Please design the ring inside the O-ring of a vacuum flange joint. It carries the O-ring, holds it out against the outside air, and stops the two flanges 3.9 mm apart however hard the clamp is tightened. Assume 4 kN through it, and 3.3 MPa inward from air and squeezed rubber.

Everything is concentric and symmetric about the mid-plane. The flange faces are flat outside a 41.2 mm recess. The pipe bore is 40 mm, and you may narrow it by 0.5 mm at most. The O-ring is 42 mm bore by 5 mm cord, free. Stretch it no more than 5%, and bring its outside to between 53 and 53.5 mm for the part around it to catch. Keep the metal within 45 mm diameter, to leave the rubber room.

It sees vacuum and 150 °C, and hot alkaline baths between uses. Quantity is 5,000 a year.

The width is the function here: 3.9 mm between two flat faces, held within 0.05 mm. With a 40 mm bore, a 44 mm outside and 0.2 mm edge breaks, each face bears on the flange from 41.2 to 43.6 mm. That is about 160 mm², so 4 kN gives 25 MPa.

The O-ring sits in a concave seat of 2.5 mm radius, the free cord's own. Its root at 43.4 mm stretches the rubber 3.3% and brings its outside to 53.25 mm. The seat is only 0.3 mm deep, enough to locate the cord while its stretch holds it, and it leaves a 0.56 mm land on each side instead of a knife edge. The inward pressure gives 3.3 × 3.9 × 22 / 7.2 = 39 MPa round the ring.

304 stainless stands the alkaline wash. I turn it from tube, cut the seat with a smaller round insert, and face the second end to width in a collet.

The part in OpenSCAD (millimetres):

```openscad
// Inner ring. Holds the O-ring out against vacuum; its flat faces limit the squeeze.

$fn = 192;

FLANGE_GAP = 3.9;  // the flanges stop on the inner ring, and squeeze the stretched cord 21 % along the axis
CORD_D = 5;
EDGE_BREAK = 0.2;
BORE_D = 40;
INNER_D = 44;
SEAT_D = 43.4;  // root of the concave seat, stretches the O-ring 3.3 %
SEAT_R = CORD_D / 2;

module chamfered_rectangle(size, c) {
    hull() {
        translate([0, c]) square([size.x, size.y - 2 * c]);
        translate([c, 0]) square([size.x - 2 * c, size.y]);
    }
}

module section() {
    difference() {
        translate([BORE_D / 2, -FLANGE_GAP / 2])
            chamfered_rectangle([(INNER_D - BORE_D) / 2, FLANGE_GAP], EDGE_BREAK);
        translate([SEAT_D / 2 + SEAT_R, 0])
            circle(SEAT_R);
    }
}

rotate_extrude() section();
```
